- Upper plate of a two-deck school robot: pupils bolt add-ons of up to 0.3 kg to it, and lift the robot, 0.45 kg without them, by it.
- Positions from the plate's centre, x forward, y left, in mm. Up to 220 long; tyres turn beyond y ±65.5.
- It is pressed down by hand on eight snap tabs, 12.5 wide and 3 ±8% thick, that catch over 3.25: at (-7.75, ±51.3) and (33.15, ±51.3) across the robot, and at (±86.1, ±47.55), 60° from x and facing the corners.
- Two board clips with the same tab width stand fore and aft at (-48, ±21). Spare uprights may be added across at (±92, 0).
- Add-ons: brackets with a 12.7 bore, eight 3.6 holes on a 19.6 circle and four on 38.1; a servo of 40 x 20 with holes 48.5 x 10 apart.
- Motor and sensor leads with small plugs rise from below, on both sides, and one sensor lead in the middle.
- Yearly need: 3,000.

The plate is laser-cut from 3 mm ABS. At 8% over size it is 3.24 mm thick, just within the 3.25 mm that the tabs catch over. With 3 N in the middle of the 172 mm between corner tabs, the moment is 129 N mm. The weakest section has about 80 mm of solid width, so the stress is near 1 MPa. Lifting is the harder case: held in the middle, the plate carries the robot and its add-on, 0.75 kg or 7.4 N. That gives 318 N mm and about 2.7 MPa, where ABS yields near 40 MPa.

The bracket pattern sits at x = 12.7, near the middle of the plate. The servo window, 41 x 20.4 mm with a notch at each end, goes in front at x = 58.5, clear of the board clips.

Two ovals of 28 x 13 mm at y ±29 let the side leads through with their plugs on. The middle sensor's lead takes the 12.7 mm bracket bore, which passes its plug of about 10 x 5 mm. A 52 x 22 mm window opens the plate between the board clips.

All tab slots are 12.7 x 3.25 mm, including the spare one at each end. The outline is 196 x 126 mm with cut corners, 2.5 mm inside the tyres.

The model, in CadQuery:

```python
"""Top deck."""

import math
import cadquery as cq

SHEET = 3  # grained ABS, for every flat piece
SLOT_L = 12.7
SLOT_W = SHEET + 0.25  # the sheet varies by 8%
PLAY = 0.3  # of a gearbox between the two uprights that hold it
DECK_L, DECK_W = 196, 126
CORNER_ANGLE = 30
CORNER_Y = 25.7
CORNER_X = CORNER_Y * math.tan(math.radians(CORNER_ANGLE))
END_SLOT_X = 92
HUB_BORE, HUB_HOLE, HUB_CIRCLE = 12.7, 3.6, 19.6  # 0.770 inch hub pattern
HUB_OUTER_CIRCLE = 38.1  # 1.5 inch hub pattern
HUB_X = 12.7
OVAL_L, OVAL_W, OVAL_X, OVAL_Y = 28, 13, 13.5, 29
BOARD_X = -48  # middle of the clips and of the window between them
BOARD_WINDOW = (52, 22)
SERVO_X = 58.5
SERVO_WINDOW = (41, 20.4)  # standard servo, 40 x 20
SERVO_HOLES = (48.5, 10)
SERVO_NOTCH = (5, 3)
STRUT_INSET = 5.2  # from the cut corner to the middle of the sheet
STRUT_X = (DECK_L - CORNER_X) / 2 - STRUT_INSET * math.cos(math.radians(CORNER_ANGLE))
STRUT_Y = (DECK_W - CORNER_Y) / 2 - STRUT_INSET * math.sin(math.radians(CORNER_ANGLE))
AXLE_X, MOTOR_Y = 20.2, 51.3
BOX_FRONT = 11.3
BOX_REAR = -26.3
CAN_MOUNT_X = AXLE_X + BOX_REAR - (PLAY + SHEET) / 2
TAB_MOUNT_X = AXLE_X + BOX_FRONT + (PLAY + SHEET) / 2
CLIP_Y = 21
SIDES = (1, -1)  # left, right
STRUTS = [(i * STRUT_X, j * STRUT_Y, i * j * (CORNER_ANGLE - 90)) for i in SIDES for j in SIDES]
CAN_MOUNTS = [(CAN_MOUNT_X, side * MOTOR_Y, side * 90) for side in SIDES]
TAB_MOUNTS = [(TAB_MOUNT_X, side * MOTOR_Y, side * 90) for side in SIDES]
BOARD_CLIPS = [(BOARD_X, side * CLIP_Y, 0) for side in SIDES]
FRONT_SLOT = (END_SLOT_X, 0, 90)
REAR_SLOT = (-END_SLOT_X, 0, 90)


def spot(x, y, heading):
    return cq.Location((x, y, 0), (0, 0, heading))


def deck_blank(more_slots):
    """The eight-sided outline with the slots that both decks share, and some of its own."""
    x, y = DECK_L / 2, DECK_W / 2
    right = [(x - CORNER_X, -y), (x, CORNER_Y - y), (x, y - CORNER_Y), (x - CORNER_X, y)]
    left = [(-px, py) for px, py in reversed(right)]
    slots = [*STRUTS, *CAN_MOUNTS, *TAB_MOUNTS, FRONT_SLOT, *more_slots]
    return (
        cq.Workplane("XY")
        .polyline(right + left)
        .close()
        .extrude(SHEET)
        .pushPoints([spot(*slot) for slot in slots])
        .rect(SLOT_L, SLOT_W)
        .cutBlind(SHEET)
    )


deck = (
    deck_blank([*BOARD_CLIPS, REAR_SLOT])
    .pushPoints([(BOARD_X, 0)])
    .rect(*BOARD_WINDOW)
    .cutBlind(SHEET)
    .pushPoints([(OVAL_X, OVAL_Y), (OVAL_X, -OVAL_Y)])
    .slot2D(OVAL_L, OVAL_W)
    .cutBlind(SHEET)
    # servo
    .pushPoints([(SERVO_X, 0)])
    .rect(SERVO_WINDOW[0] + 2 * SERVO_NOTCH[0], SERVO_NOTCH[1])
    .cutBlind(SHEET)
    .center(SERVO_X, 0)
    .rect(*SERVO_WINDOW)
    .rarray(*SERVO_HOLES, 2, 2)
    .circle(HUB_HOLE / 2)
    .cutBlind(SHEET)
    # hub patterns
    .center(HUB_X - SERVO_X, 0)
    .circle(HUB_BORE / 2)
    .polarArray(HUB_CIRCLE / 2, 0, 360, 8)
    .circle(HUB_HOLE / 2)
    .polarArray(HUB_OUTER_CIRCLE / 2, 45, 360, 4)
    .circle(HUB_HOLE / 2)
    .cutBlind(SHEET)
)

result = deck
```
